Both lift cylinders of a loader swing on the ends of one shaft that crosses the body. From the body's middle, it is held on each side in a boss from 259 to 305 mm, with 1 mm chamfers at the bore and an M10 set screw at 290 mm that clamps on the plain shaft, and carries a cylinder eye 34 mm wide centred at 322.5 mm; bosses and eyes can be bored to suit, up to 45 mm, and a cap 58 mm across and 6 mm thick must keep each eye on. Each cylinder pushes with up to 47 kN while it swings a few degrees in dust and mud, its eye is greased, and 60 shafts are needed a year.

The shaft is loaded just outside each boss. From the end of the boss's bore to the middle of the eye is 18.5 mm, so 47 kN bends it with 870 N m. At 40 mm diameter that is 139 MPa; at 30 mm it would be about 330, too close to the limit for a shock-loaded pivot.

The eye's pressure is 47 kN / (40 × 34) = 35 N/mm², which a greased steel eye bears at this slow swing. Hard-chromed shafting of 40 mm comes ready hardened and ground. It resists rust and grit, and only needs its ends worked.

It is 681 long, so each end stands 1 mm past its eye. The cap then clamps on the shaft and not on the eye, which stays free to turn. Each end has an M12 thread 28 deep for the cap's screw, and a 1 mm chamfer that leads it through the bores.

The model, in CadQuery:

```python
"""Cylinder shaft."""

from math import radians, tan
import cadquery as cq

SIDES = (1, -1)  # right, left
SHAFT_D = 40
SHAFT_THREAD_L = 28
ARM_Z = 322.5
LIFT_RAM = dict(eye_w=34)


def tapped_end(z, way, d, depth):
    """A blind tapped hole on the Z axis; the drill goes three pitches further."""
    core, further = {6: (5, 3), 12: (10.2, 5.5), 16: (14, 6)}[d]
    drilled = depth + further
    profile = [(0, 0), (d / 2, 0), (d / 2, depth), (core / 2, depth), (core / 2, drilled), (0, drilled + core / 2 / tan(radians(59)))]
    return cq.Workplane("XZ").polyline([(r, z + way * h) for r, h in profile]).close().revolve(360, (0, 0), (0, 1))


BASE_END = ARM_Z + LIFT_RAM["eye_w"] / 2 + 1
half = BASE_END

bar = cq.Workplane("XY").circle(SHAFT_D / 2).extrude(half, both=True).faces("<Z or >Z").edges().chamfer(1)
for s in SIDES:
    bar = bar.cut(tapped_end(s * half, -s, 12, SHAFT_THREAD_L))

result = bar
```
